- Soft link that stops a positioning drive from turning: it sits on the drive's torque lug and fills a hole in the machine.
- Machine's hole: 13 to 14 mm, right through, not perfectly in line.
- All depths are from the lug's flat face, into the hole.
- An M6 bolt comes through the lug and pulls on a round brass nut inside this part. Nut: 9 mm across, from 6.2 to 13.2 mm deep, with an 8 mm waist over its middle 3 mm.
- Sideways force 34 N rated, 50 N peak, reversing.
- Oil mist, dust and splashes.
- 3,000 a year.

One part has to suit holes that differ by 1 mm, so it must change its size. I mould it in chloroprene, which stands some oil, around the brass nut. Tightening the bolt draws the nut toward the lug, shortens the 6.2 mm of rubber between them and swells the bush against the hole.

Relaxed, it tapers from 13.6 mm to 13 mm at the tip, so it starts easily even in the smallest hole. It is 13.8 mm long. The rubber grips the nut's waist, which keeps the nut from pulling out. A flange, 17.5 mm across and 1.6 mm thick, stops it from slipping into the hole and keeps metal off the machine's face.

In the largest hole only the swollen rubber between flange and nut is sure to bear: 4.6 mm long when relaxed, about 4 mm when it fills the 14 mm. At the peak the pressure on the hole is then 50 N / (4 × 14 mm) = 0.9 MPa, still modest for chloroprene. The bore is 6.4 mm, clear of the bolt. The mould parts at the flange's face.

The part in CadQuery (millimetres):

```python
"""Torque bush."""

import cadquery as cq

BUSH_D, BUSH_TIP_D, BUSH_L, BUSH_FLANGE_D, BUSH_FLANGE_T, BUSH_BORE = 13.6, 13, 13.8, 17.5, 1.6, 6.4  # for a hole of 13 to 14
NUT_D, NUT_L, NUT_WAIST, NUT_SUNK = 9, 7, 8, 0.6  # brass nut in the bush


def turned(*points):
    """A solid of revolution about Z through (r, z) or (r, z, fillet)."""
    outline = [p[:2] for p in points]
    section = cq.Sketch().polygon(outline + outline[:1])
    for r, z, radius in (p for p in points if len(p) > 2):
        section = section.reset().vertices(cq.selectors.NearestToPointSelector((r, z, 0))).fillet(radius)
    return cq.Workplane("XZ").placeSketch(section.reset()).revolve(360, (0, 0, 0), (0, 1, 0))


NUT_Z = (BUSH_L - NUT_SUNK - NUT_L, BUSH_L - NUT_SUNK)


def nut_contour():
    """(r, z) of the nut's outside; the rubber keys into its waist."""
    (z0, z1), r, waist = NUT_Z, NUT_D / 2, NUT_WAIST / 2
    return [(r, z0), (r, z0 + 2), (waist, z0 + 2), (waist, z1 - 2), (r, z1 - 2), (r, z1)]


flange = BUSH_FLANGE_D / 2
bush = turned((BUSH_BORE / 2, 0), (flange, 0), (flange, BUSH_FLANGE_T, 0.5), (BUSH_D / 2, BUSH_FLANGE_T, 0.6), (BUSH_TIP_D / 2, BUSH_L, 0.9),
              (NUT_D / 2 + 0.1, BUSH_L), *reversed(nut_contour()), (BUSH_BORE / 2, NUT_Z[0]))

result = bush
```
